A glued shaft seal sits in a tube and is held up by air pressure as long as there is vacuum above it. When the chamber is vented it would slide down. Your part stands on the bearing below and keeps it up.

Take the bearing's top face as zero. The bearing is 20 x 37 x 9; its outer ring stands still in the tube, while the inner ring, up to 25.5 mm across, turns. The seal's underside is at 9.76 mm. Tolerances of the neighbours can close that gap by up to 0.415 mm, and the seal must never be squeezed, or bearing load would go through its glue. The tube's bore is 35.6 mm at zero and narrows to 34 within 3 mm.

The load is only the seal's weight. It is in air, at up to 70 °C. 150 a year.

Length is what matters here. At 9.3 mm the ring leaves 0.46 mm of play under the seal. The neighbours can take 0.415 and the ring's own length tolerance 0.025, together 0.44, so the seal stays free even in the worst stack. It can never drop by more than the play.

The outside is 33.9 mm, 0.05 a side within the 34 mm bore, so the ring centres itself there. The bore of 31 mm stands well clear of the turning inner ring. The wall of 1.45 mm has almost nothing to carry.

It is 304, which needs no plating that would add to the length. The ring is turned and parted from tube, faced to length and passivated. Both ends have 0.2 mm chamfers, so no burr lifts it off the bearing or scratches the bore.

The model, in build123d:

```python
"""Short spacer."""

import math
from collections import namedtuple
from build123d import *

SLIP = 0.1  # round a spacer, or a spigot that only guides
BURR = 0.2
VENT_D = 2  # lets the pump empty the gap behind a spacer
Seal = namedtuple("Seal", "land od lip mouth top ring")  # the air holds it up against a lip of its housing; no bearing load passes through it
INNER_SEAL = Seal(22, 34, 32, 35.6, 460, 30)
SEAL_SPACER_WALL = 1.5
SHORT_SPACER_H = 9.3
DOWN = (Align.CENTER, Align.CENTER, Align.MAX)


def polar(r, angle, x=0):
    return x + r * math.cos(math.radians(angle)), r * math.sin(math.radians(angle))


def facing(angle, *points):
    """Places on an upright face that looks along that angle about z; their y is up."""
    return [Pos(*point) * Rot(0, 0, angle + 90) * Rot(90, 0, 0) for point in points]


def radial(angle, r, z):
    return facing(angle, (*polar(r, angle), z))[0]


def section(*corners):
    """The half section of a turned piece, from corners (diameter, z) or (diameter, z, chamfer)."""
    with BuildSketch(Plane.XZ) as half:
        with BuildLine():
            Polyline(*[(d / 2, z) for d, z, *_ in corners], close=True)
        make_face()
        for d, z, *broken in corners:
            if broken:
                chamfer(half.vertices().sort_by_distance((d / 2, z, 0))[0], broken[0])
    return half.sketch


def drill(d, depth):
    Cylinder(d / 2, depth, align=DOWN, mode=Mode.SUBTRACT)


def spacer(d, bore, height, vented=False):
    with BuildPart() as part:
        revolve(section((bore, 0, BURR), (d, 0, BURR), (d, height, BURR), (bore, height, BURR)))
        if vented:
            with Locations(radial(90, d / 2, height / 2)):
                drill(VENT_D, d / 2)
    return part.part


seal = INNER_SEAL
height = SHORT_SPACER_H

result = spacer(seal.od - SLIP, seal.od - 2 * SEAL_SPACER_WALL, height)
```
